- 480 a year, two for each side panel of a stone router's frame.
- The panel closes a bay 725 mm wide and 320 mm high between painted steel tubes. The tab holds one upright edge of it.
- Datum: the bay's mid-height, its upright side and the wall's outer face.
- The panel is 1.5 mm sheet. Along its top and bottom borders, 34 mm high, its inner face lies 26 mm inside the wall's outer face; between them it stands 10 mm further out. It ends 2 mm short of the bay all round.
- Its M5 screws, 8 mm long, stand 15 mm from the bay's side, 142 mm above and below mid-height.
- Room: 40 mm from the bay's side and 50 mm deep behind the panel.
- Load: a panel of about 3 kg, and knocks from a knee or a trolley.
- Splashes of water and stone dust.

A threaded face is needed 26 mm inside the wall, where the tubes offer none. A strip of 30 x 6 mm flat bar in S235, welded to the tube at the bay's side, gives it with one saw cut. The weld runs along the strip's back only: the panel ends 2 mm from the tube, and a 3 mm bead on the front would hold it off the strip. The 30 mm width puts the screws in its middle. The 6 mm thickness gives more than seven turns of M5 thread, so no nuts are needed behind the panel.

Two small lugs would hold the screws as well, but each would have to be placed and squared by itself. I run one strip 304 mm, almost the full height, so that both threads lie in one plane. The fillet welds that join the tubes, about 5 mm a side, stand in the bay's corners. A strip of 316 mm, with the panel's own gap of 2 mm at top and bottom, runs about 3 mm into them and does not drop into the bay without fitting. At 304 mm there is 8 mm at each end, which clears the welds by 3 mm, and still 10 mm of metal beyond the middle of each screw.

The two holes are tapped after welding, through a jig, so that they match the panel and not the weld's pull.

CAD program (CadQuery, mm):

```python
"""Panel tab. Its origin is at the bay's mid-height, in the middle of the face that the panel lies on: 15 mm from the bay's side and 26 mm inside the wall's outer face. +x points out of the wall."""

import cadquery as cq

WALL_TOP = 815
TUBE_H = 230
WALL_Z = WALL_TOP - TUBE_H
BED_TOP = 265
BAY_H = WALL_Z - BED_TOP
TAB_GAP = 8  # at each end, clear of the fillet welds in the bay's corners
TAB_W, TAB_T, PANEL_SCREW_PITCH = 30, 6, 284

tab = (
    cq.Workplane("YZ")
    .rect(TAB_W, BAY_H - 2 * TAB_GAP)
    .extrude(-TAB_T)
    .cut(
        cq.Workplane("YZ")
        .rarray(1, PANEL_SCREW_PITCH, 1, 2)
        .circle(5 / 2)
        .extrude(-TAB_T)
    )
)

result = tab
```
